A 120 g toy drone stands on two of these, one at each side, and the customer fits them. They keep a camera under the belly off the floor in hard landings.

Requirements, from the craft's centre with z 0 at the frame's seam and x toward this side:

- It mounts on flat faces at z -9.5, at (29.2, 29.2) and (29.2, -29.2). Each has a socket 5.65 mm across and 1.5 mm deep, with a pilot hole for a 1.7 x 5 mm thread-forming screw from below.
- The floor is at z -35.5. The camera's underside is at z -25.7 and must not touch it.
- A flat drop of 100 mm brings 0.13 J, with the sink on landing included, half of it to each side.
- The two together stand at least 100 mm wide.
- One small screwdriver fits it, and it survives being bent in the parcel.
- 100,000 a year.

The part is a spring more than a leg. It has 9.8 mm of travel before the camera touches, and must take 0.065 J in it. I mould it in PP, which bends far without cracking.

Two legs splay out and down to one runner, about 107 mm long and 5.2 mm wide, at x 60. The pair then stands 120 mm wide. Each leg is 6.6 mm wide and thickens from 2.4 mm at the runner to 3.2 mm at its post, where the bending is greatest.

I estimate 2.35 N/mm for one skid. It then sinks √(2 x 65 / 2.35) = 7.4 mm and pushes back with 17 N. Taken as a plain cantilever, a leg sees 8.7 N x 39.5 mm / 10.6 mm³ = 32 MPa, with its rounded edges counted. That is near PP's limit, so a drop test must confirm it.

Posts of 5.4 mm plug into the sockets and keep side loads off the screws, whose heads sit in 3.6 mm recesses. The parting steps down with the legs, so no slide is needed.

CAD program (FreeCAD, mm):

```python
"""Skid."""

import math
import FreeCAD as App
import Part
from FreeCAD import Vector

SPLIT = 35.5
WALL = 1.0
DRAFT = 0.7
CLEAR = 2.0
HEAD_ROOM = 3.6
WING = -9.5
SKID_XY, SKID_TRACK, SKID_HALF, SKID_W, SKID_T = 29.2, 60, 54, 5.2, 2.4
LEG_W, LEG_T, SKID_BEND = 6.6, 3.2, 4  # a leg thickens from the runner to its post
POST_D, POST_DEPTH = 5.4, 1.5
SKID_SEAT = WING + POST_DEPTH
SKID_POSTS = [(x * SKID_XY, y * SKID_XY) for x in (-1, 1) for y in (-1, 1)]


def post(points, d, root, tip, draft=DRAFT):
    """Round bosses, or cored holes, of diameter d at the tip, with draft toward the root."""
    height = tip - root
    if draft:
        root_radius = d / 2 + height * math.tan(math.radians(draft))
        return [Part.makeCone(root_radius, d / 2, height, Vector(x, y, root)) for x, y in points]
    return [Part.makeCylinder(d / 2, height, Vector(x, y, root)) for x, y in points]


def bore(points, d, start, end):
    """Short holes without draft."""
    return post(points, d, start, end, 0)


def skid_line(side=0):
    """The skid's back (1), middle (0) or underside (-1), seen from the tail: from the post, down the leg, to the runner."""
    top, low = WING + (side - 1) * LEG_T / 2, (side + 1) * SKID_T / 2 - SPLIT
    return [(SKID_XY - 6, top), (SKID_XY + 1.2 + 0.18 * side * LEG_T, top), (SKID_TRACK - 2.6 + 0.18 * side * SKID_T, low), (SKID_TRACK + 6, low)]


def rounded_line(points, radius):
    """The edges of an open line through the points, with its corners rounded."""
    edges, start = [], points[0]
    for before, corner, after in zip(points, points[1:], points[2:]):
        back = (before - corner).normalize()
        ahead = (after - corner).normalize()
        half = back.getAngle(ahead) / 2
        first = corner + back * (radius / math.tan(half))
        last = corner + ahead * (radius / math.tan(half))
        middle = corner + (back + ahead).normalize() * (radius / math.sin(half) - radius)
        edges.append(Part.LineSegment(start, first).toShape())
        edges.append(Part.Arc(first, middle, last).toShape())
        start = last
    edges.append(Part.LineSegment(start, points[-1]).toShape())
    return edges


def is_upright(face):
    """Whether a face is a vertical wall."""
    u0, u1, v0, v1 = face.ParameterRange
    return abs(face.normalAt((u0 + u1) / 2, (v0 + v1) / 2).z) < 0.01


def make_skid():
    posts = SKID_POSTS[2:]

    # Side view, extruded across the whole skid
    reach = SKID_HALF + SKID_W
    under, back = [[Vector(x, -reach, z) for x, z in skid_line(side)] for side in (-1, 1)]
    side_view = Part.Wire(
        rounded_line(under, SKID_BEND)
        + [Part.LineSegment(under[-1], back[-1]).toShape()]
        + rounded_line(back[::-1], SKID_BEND)
        + [Part.LineSegment(back[0], under[0]).toShape()]
    )
    profile = Part.Face(side_view).extrude(Vector(0, 2 * reach, 0))

    # Plan view: two legs and the runner, with round ends about the posts
    way = Vector(SKID_TRACK - SKID_XY, SKID_HALF - SKID_XY, 0).normalize()
    across = Vector(-way.y, way.x, 0)
    centre = Vector(posts[1][0], posts[1][1], -SPLIT)
    edges = []
    for side in (1, -1):
        start = centre + across * (side * LEG_W / 2)
        corner = start + way * ((SKID_TRACK + side * SKID_W / 2 - start.x) / way.x)
        edges.append([start, corner, Vector(corner.x, -corner.y, corner.z), Vector(start.x, -start.y, start.z)])
    outer, inner = edges
    end = centre - way * (LEG_W / 2)
    plan = Part.Wire(
        rounded_line(outer, 4.4 + 1.8)
        + [Part.Arc(outer[3], Vector(end.x, -end.y, end.z), inner[3]).toShape()]
        + rounded_line(inner[::-1], 4.4 - 1.8)
        + [Part.Arc(inner[0], end, outer[0]).toShape()]
    )
    part = profile.common(Part.Face(plan).extrude(Vector(0, 0, SPLIT)))

    # Round the rims of the walls, not their vertical edges
    rims = [e for f in part.Faces if is_upright(f) for e in f.Edges if abs(e.tangentAt(e.FirstParameter).z) < 0.99]
    part = part.makeFillet(0.8, rims)

    # Posts that plug into the frame
    part = part.fuse(post(posts, POST_D, WING - LEG_T + 0.4, SKID_SEAT, draft=0)).removeSplitter()
    part = part.makeChamfer(0.3, [e for e in part.Edges if e.CenterOfMass.z > SKID_SEAT - 0.01])
    part = part.cut(post(posts, HEAD_ROOM, WING - 8, SKID_SEAT - WALL))
    part = part.cut(bore(posts, CLEAR, WING, SKID_SEAT))
    return part.removeSplitter()


result = make_skid()
Part.show(result)
```
